- Two of these hold a cable tray above a linear slider that lies on its edge against a machine frame.
- Datum: the slider's centre line and the back face of its steel base, which reaches 37 mm up.
- Fixing to the base: two M5 threads, 15 and 31 mm up, with screws from behind.
- The frame's face is 9 mm behind the base, and nothing may touch it. A plate between them leaves a slot 29.2 mm wide, from 7 mm up.
- The tray's back flange lies in the same plane as the base's back face. It has two M4 threads 15 mm apart, 184 mm up; the tray's top web starts at 200 mm.
- Worst load: a hand leaning on the tray, 65 N forward on one post at 200 mm.
- 200 a year, indoors.

A straight strip between two flat faces needs no shaping, so I saw it from stock flat bar, 28.6 × 7.9 mm, in 6061. It is drilled and countersunk in a jig, tumbled and anodised.

The thickness comes from the 9 mm behind the base: the post stays about 1 mm clear of the frame. All four screws enter from behind, so their heads are countersunk; any raised head would use up that gap.

The bar is 190.5 mm long. It starts 8 mm above the centre line, inside the slot, and ends just under the tray's web.

Bending is worst at the upper M5 hole: 65 N × 169 mm = 11 N m. With the full countersink taken off the width, 17.4 × 7.94² / 6 = 183 mm³ remains, so the stress is about 60 MPa, well inside what 6061-T6 bears. The top gives about 1 mm, which a cable tray can accept.

The part in build123d (millimetres):

```python
"""Post."""

from build123d import *

CLEARANCE = {3: 3.4, 4: 4.5, 5: 5.5, 6: 6.6, 8: 9}
SHEET = 1.52
NOTCH_FOOT = 8
NOTCH_SCREWS = [15, 31]
POST_W = 28.575
POST_T = 7.938
TRAY_H = 200
TRAY_SCREW_DROP = 16
TRAY_SCREW_GAP = 15
HIGH = (Align.CENTER, Align.CENTER, Align.MAX)
FACING = {"+X": (0, 90, 0), "-X": (0, -90, 0), "+Y": (-90, 0, 0), "-Y": (90, 0, 0), "+Z": (0, 0, 0), "-Z": (180, 0, 0)}


def spots(side, level, points):
    """Places on the face that looks toward side, z outward. Each point gives the two other coordinates, in order."""
    k = "XYZ".index(side[1])
    return [Location((*p[:k], level, *p[k:]), FACING[side]) for p in points]


def on(side, level, points):
    return Locations(*spots(side, level, points))


def block(x, y, z, mode=Mode.ADD):
    """A box between two values on each axis; a single value is a width about 0."""
    spans = [v if isinstance(v, tuple) else (-v / 2, v / 2) for v in (x, y, z)]
    with Locations(tuple((a + b) / 2 for a, b in spans)):
        Box(*(abs(b - a) for a, b in spans), mode=mode)


def bore(d, depth, lead_in=0):
    Cylinder(d / 2, depth, align=HIGH, mode=Mode.SUBTRACT)
    if lead_in:
        Cone(d / 2, d / 2 + lead_in, lead_in, align=HIGH, mode=Mode.SUBTRACT)


def countersink(d, sunk=0):
    """The mouth for an ISO 10642 head that lies sunk under the face."""
    return round(2.24 * d + 2 * sunk, 2)


def countersunk(d, through, sunk=0):
    bore(CLEARANCE[d], through, (countersink(d, sunk) - CLEARANCE[d]) / 2)


with BuildPart() as post:
    block(POST_W, (NOTCH_FOOT, TRAY_H - SHEET), (-POST_T, 0))
    with on("-Z", -POST_T, [(0, y) for y in NOTCH_SCREWS]):
        countersunk(5, POST_T)
    with on("-Z", -POST_T, [(side * TRAY_SCREW_GAP / 2, TRAY_H - TRAY_SCREW_DROP) for side in (-1, 1)]):
        countersunk(4, POST_T)

result = post.part
```
